This part holds the wheel bearings of a robot's wheel drive, inside the wheel, and closes the reducer. All distances count outward from the reducer's end face.

- Ring gear of the reducer: 92 mm outside, 70.8 mm across the tooth tips. Four M5 cap screws on an 82 mm circle come from the wheel's side and clamp the whole drive.
- Axle: two 6005 bearings (47 mm outside, 12 mm wide), at 8 to 20 mm and 26 to 38 mm. A 38 mm locknut lies before the first.
- A lip seal, 32 x 47 x 7 mm, goes outside the bearings.
- The axle's 72 mm flange turns with its inner face at 48 mm.
- The wheel leaves a bore of 150 mm.
- Loads: 245 N wheel load at -5 mm, and 196 N sideways at the tyre's 127 mm radius. They put up to 1.9 kN on one bearing.
- Mud and water outside, grease inside.
- Needed: 240 a year.

A 47 mm bore serves both bearings and the seal. It is turned in aluminium 6061 from both ends, because a rib of 42 mm bore stays in the middle. The rib is 6 mm wide, and each outer ring is pressed against one side of it. That fixes the bearings' distance without loose rings in the housing.

The seats are 46.99 mm, a light press. The body is 60 mm outside, which leaves 6.5 mm of wall round the bearings. It also leaves room for the screw heads, which reach in to a radius of 36.8 mm; the 4 mm fillet at the body's foot ends at 34.

The foot is 92 mm across and 9 mm thick, with four 5.5 mm holes. A 70.76 mm pilot reaches 2 mm into the ring gear and centres the housing on the tooth tips.

The body ends at 47 mm, 1 mm short of the turning flange, so little mud reaches the seal. The finish is black anodising.

The model, in CadQuery:

```python
"""Hub housing."""

import cadquery as cq

DRIVE_D = 92
SLIP = 0.04
N6 = -0.01
DRIVE_PCD = 82
PILOT = 2
HUB_L = 47
HUB_FOOT = 9
HUB_D = 60
GEAR_MODULE = 0.6
RING_TEETH = 120
HUB_BEARING_FROM = 8
SPACER = 6
GEAR_BORE = (RING_TEETH - 2) * GEAR_MODULE
BEARINGS = {"608": (8, 12.5, 22, 7), "698": (8, 11.5, 19, 6), "6005": (25, 32, 47, 12), "6805": (25, 28.8, 37, 7), "71905": (25, 30.5, 42, 9)}  # bore, inner ring, outside, width
CLEAR = {2: 2.4, 3: 3.4, 4: 4.5, 5: 5.5, 6: 6.6, 8: 9}


def seat_of(kind, fit=N6):
    """The radius of a bearing's bore in its housing, and the bearing's width."""
    return (BEARINGS[kind][2] + fit) / 2, BEARINGS[kind][3]


GEAR_PILOT_R = (GEAR_BORE - SLIP) / 2
HUB_BEARING_AT = (HUB_BEARING_FROM, HUB_BEARING_FROM + BEARINGS["6005"][3] + SPACER)


def make_hub_housing():
    seat, width = seat_of("6005")
    first, second = HUB_BEARING_AT[0] + width, HUB_BEARING_AT[1]
    housing = (
        cq.Workplane("XZ")
        .moveTo(seat + 0.5, -PILOT)
        .lineTo(GEAR_PILOT_R - 0.5, -PILOT)
        .lineTo(GEAR_PILOT_R, -PILOT + 0.5)
        .lineTo(GEAR_PILOT_R, 0)
        .lineTo(DRIVE_D / 2 - 0.5, 0)
        .lineTo(DRIVE_D / 2, 0.5)
        .lineTo(DRIVE_D / 2, HUB_FOOT - 0.5)
        .lineTo(DRIVE_D / 2 - 0.5, HUB_FOOT)
        .lineTo(HUB_D / 2 + 4, HUB_FOOT)
        .tangentArcPoint((HUB_D / 2, HUB_FOOT + 4), relative=False)
        .lineTo(HUB_D / 2, HUB_L - 1)
        .lineTo(HUB_D / 2 - 1, HUB_L)
        .lineTo(seat + 0.5, HUB_L)
        .lineTo(seat, HUB_L - 0.5)
        .lineTo(seat, second)
        .lineTo(21, second)
        .lineTo(21, first)
        .lineTo(seat, first)
        .lineTo(seat, -PILOT + 0.5)
        .close()
        .revolve(360, (0, 0, 0), (0, 1, 0))
    )
    bolts = (
        cq.Workplane("XY")
        .polarArray(DRIVE_PCD / 2, 0, 360, 4)
        .circle(CLEAR[5] / 2)
        .extrude(HUB_FOOT)
    )
    return housing.cut(bolts)


result = make_hub_housing()
```
